A vacuum pump travels and waits in store with two open gas ports facing up. Each needs a closure against dirt and rain.
- Port: internal thread G1½, 45.25 mm across its crests and 22 mm deep, in a round socket 67 mm in outside diameter with a flat top.
- The two ports are 110 mm between centres.
- Push in and pull out by hand, without tools or turning. It must stay put when the pump is tilted or shaken on a lorry.
- It must leave nothing behind in the thread.
- It is thrown away at installation, so it should cost next to nothing.
- 6,000 a year.

A plug that grips the thread's crests needs no thread of its own. The skirt is 12 mm deep and tapers from 45.25 mm at its tip, where it just enters, to 45.95 under the brim. The last push wedges it by about 0.3 mm a side. The pull-out force is to be tried by hand.

LDPE is soft enough to take that squeeze without cracking and too tough to shed bits on the crests. The skirt's wall is only 0.8 mm at the tip and 1.3 mm at the root, so it yields to the thread.

The brim is 70 mm across and 1.5 mm thick. It covers the socket's flat top and stands 1.5 mm over its edge, where fingertips can lift it. The taper that grips is also the draft that frees it from the mould, which parts under the brim and needs no slides.

The model, in OpenSCAD:

```openscad
// Port cap. A tapered skirt wedges on the crests of the port's thread, ISO 228 G1 1/2.

$fn = 180;

G112 = [47.8, 2.309, 45.25];
PLUG_D = 70;
PLUG_T = 1.5;
PLUG_SKIRT = 12;
PLUG_WALL = 0.8;
PLUG_GRIP = 0.35;
ARC_STEPS = 24;

function unit(v) = v / norm(v);
function xy(p) = [p[0], p[1]];

// Points of the arc that rounds corner p, between its neighbours a and b.
function arc(a, p, b, radius) =
    let (
        u = unit(a - p),
        v = unit(b - p),
        half = acos(u * v) / 2,
        centre = p + unit(u + v) * radius / sin(half),
        from = p + u * radius / tan(half) - centre,
        start = atan2(from[1], from[0]),
        sweep = -sign(cross(u, v)) * (180 - 2 * half)
    )
    [for (i = [0 : ARC_STEPS])
        let (t = start + sweep * i / ARC_STEPS)
        centre + radius * [cos(t), sin(t)]];

// A face through corners [u, v] or [u, v, radius].
module outline(points) {
    n = len(points);
    polygon([
        for (i = [0 : n - 1])
            let (p = points[i])
            each len(p) > 2
                ? arc(xy(points[(i + n - 1) % n]), xy(p), xy(points[(i + 1) % n]), p[2])
                : [p]
    ]);
}

// Revolves corners [r, z] about the upright line through the origin.
module turn_z(points) {
    rotate_extrude() outline(points);
}

r = G112[2] / 2;

turn_z([
    [0, 0],
    [r - PLUG_WALL - 0.15, 0, 0.6],
    [r - PLUG_WALL, -PLUG_SKIRT],
    [r, -PLUG_SKIRT],
    [r + PLUG_GRIP, 0, 0.6],
    [PLUG_D / 2, 0],
    [PLUG_D / 2, PLUG_T, 1],
    [0, PLUG_T]
]);
```
